This is the case for a robot's power supply and computer. Datum: middle of the back's outer face; x to the hinges, y up, z to the door.

- Front: a 448 x 288 mm frame is welded on at z 196.
- Hinge side: M4 at y ±89, z 190; push-in fan, opening 104 (z) x 112, at y 70, z 112.
- Other side: louvre, same opening, at y 70, z 90; grille opening 98 (z) x 46 at y -92, z 92, with M4 at z 35.5, 92 and 148.5, y -122 and -62.
- Back: modules (4.3 kg) on M4 at (100, 105), (100, -65), (-85, 105), (-85, 5); hanger buttons M4 at (±204, 126). An M4 earth stud is welded on inside, at (190, -115).
- Floor: M6 at x ±150, z 55 and 165; 80 mm grommet at x 0, z 110.
- Top: handle, M6 at x ±60, z 95.
- Dusty hall; 300 a year.

At 300 a year a drawn case would never pay for its tool. One blank of 2 mm DC01 does the job: the laser cuts every opening while it is flat, and four bends raise the walls round the back. The walls end at 196 mm, where the frame is welded on.

Air must come in only through the filters, so the four corners are welded shut and ground. Neighbouring walls meet edge to edge with a 0.21 mm gap, which the weld fills. At the back, where the bends end, each corner has a 4 mm notch that opens into the case; the weld must fill that too.

Two millimetres hold fewer than three turns of an M4 thread. So hinges, grille and hanger buttons get 6.1 mm holes for rivet nuts. The modules and the handle have threads of their own, and their screws pass through plain clearance holes, as do those in the floor.

Fan and louvre sit in opposite walls at the same height, so the air crosses the whole case.

The model, in CadQuery:

```python
"""Controller body. Its corners are welded shut and ground."""

import cadquery as cq


def both(value):
    return -value, value


CLEAR = {4: 4.5, 6: 6.6}
CORNER_GAP = 0.3  # each of two flanges that are welded edge to edge stops half of this short of the other's inner face
NUT_HOLE = {4: 6.1}
SHEET = 2
DOOR = 20
DOOR_GAP = 2
HINGE_PITCH = 18
W, H, D = 448, 288, 220
BODY_DEPTH = D - DOOR - DOOR_GAP
TRAY_FIXINGS = (150, 55)
TRAY_HOLE = 80
LOUVRE_SIZE = (135, 140)
LOUVRE_HOLE = (104, 112)
LOUVRE_Z = 90
FAN_Z = 112
HANDLE = 120
FILTER = (125, 72)
FILTER_HOLE = (98, 46)
FILTER_Y, FILTER_Z = -92, 92
BACK_STUDS = [(x, 126) for x in both(204)]
MODULES = {"Arm power supply": (120, 200, 110), "Control computer": (230, 130, 70)}
CONTENTS = [("Arm power supply", 100, 20), ("Control computer", -85, 55)]  # What hangs on the back wall


def channel(width, length, t, height):
    """A floor with a flange folded up along each side; inside radii are one thickness.
    Clear of the bends, the walls run on by an ear at each end."""
    upright = (True, True, False)
    outside = cq.Workplane().box(width, length, height, centered=upright).edges("|Y and <Z").fillet(2 * t)
    inside = (
        cq.Workplane()
        .box(width - 2 * t, length, height, centered=upright)
        .edges("|Y and <Z")
        .fillet(t)
        .translate((0, 0, t))
    )
    ear = t - CORNER_GAP / 2
    walls = (
        cq.Workplane(origin=(0, 0, 2 * t))
        .pushPoints([(x, 0) for x in both((width - t) / 2)])
        .box(t, length + 2 * ear, height - 2 * t, centered=upright)
    )
    return outside.cut(inside).union(walls)


def window(x, y, z, size, corner):
    """A cutter for a rounded opening in a side wall; its size is given as height and width."""
    return cq.Workplane().box(4 * SHEET, size[1], size[0]).edges("|X").fillet(corner).translate((x, y, z))


height = BODY_DEPTH - SHEET
body = channel(W, H - 4 * SHEET, SHEET, height).union(
    channel(H, W - 4 * SHEET, SHEET, height).rotate((0, 0, 0), (0, 0, 1), 90)
)

# Back wall
module_screws = [
    (x, y + side) for name, x, y in CONTENTS for side in both(MODULES[name][1] / 2 - 15)
]
body = (
    body.copyWorkplane(cq.Workplane("XY"))
    .pushPoints(module_screws)
    .circle(CLEAR[4] / 2)
    .cutBlind(SHEET)
    .pushPoints(BACK_STUDS)
    .circle(NUT_HOLE[4] / 2)
    .cutBlind(SHEET)
)

# Wall that stands on the tray
body = (
    body.copyWorkplane(cq.Workplane("XZ", origin=(0, -H / 2, 0)))
    .pushPoints([(x, D / 2 + z) for x in both(TRAY_FIXINGS[0]) for z in both(TRAY_FIXINGS[1])])
    .circle(CLEAR[6] / 2)
    .cutBlind(-SHEET)
    .pushPoints([(0, D / 2)])
    .circle(TRAY_HOLE / 2)
    .cutBlind(-SHEET)
)

# Handle
body = (
    body.copyWorkplane(cq.Workplane("XZ", origin=(0, H / 2, 0)))
    .pushPoints([(x, D / 2 - 15) for x in both(HANDLE / 2)])
    .circle(CLEAR[6] / 2)
    .cutBlind(SHEET)
)

# Hinges
body = (
    body.copyWorkplane(cq.Workplane("YZ", origin=(W / 2, 0, 0)))
    .pushPoints([(y, BODY_DEPTH + DOOR_GAP / 2 - HINGE_PITCH / 2) for y in both(H / 2 - 55)])
    .circle(NUT_HOLE[4] / 2)
    .cutBlind(-SHEET)
)

# Filter screws
body = (
    body.copyWorkplane(cq.Workplane("YZ", origin=(-W / 2, 0, 0)))
    .pushPoints(
        [
            (FILTER_Y + y, FILTER_Z + z)
            for z in (0, *both(FILTER[0] / 2 - 6))
            for y in both(FILTER[1] / 2 - 6)
        ]
    )
    .circle(NUT_HOLE[4] / 2)
    .cutBlind(SHEET)
)

# Louvre high in the wall on the lock's side, fan in the wall on the hinges' side, and filter
louvre_y = (H - LOUVRE_SIZE[1]) / 2 - 2 * SHEET
body = (
    body.cut(window(-W / 2, louvre_y, LOUVRE_Z, LOUVRE_HOLE, 3))
    .cut(window(W / 2, louvre_y, FAN_Z, LOUVRE_HOLE, 3))
    .cut(window(-W / 2, FILTER_Y, FILTER_Z, FILTER_HOLE, 1))
)

result = body
```
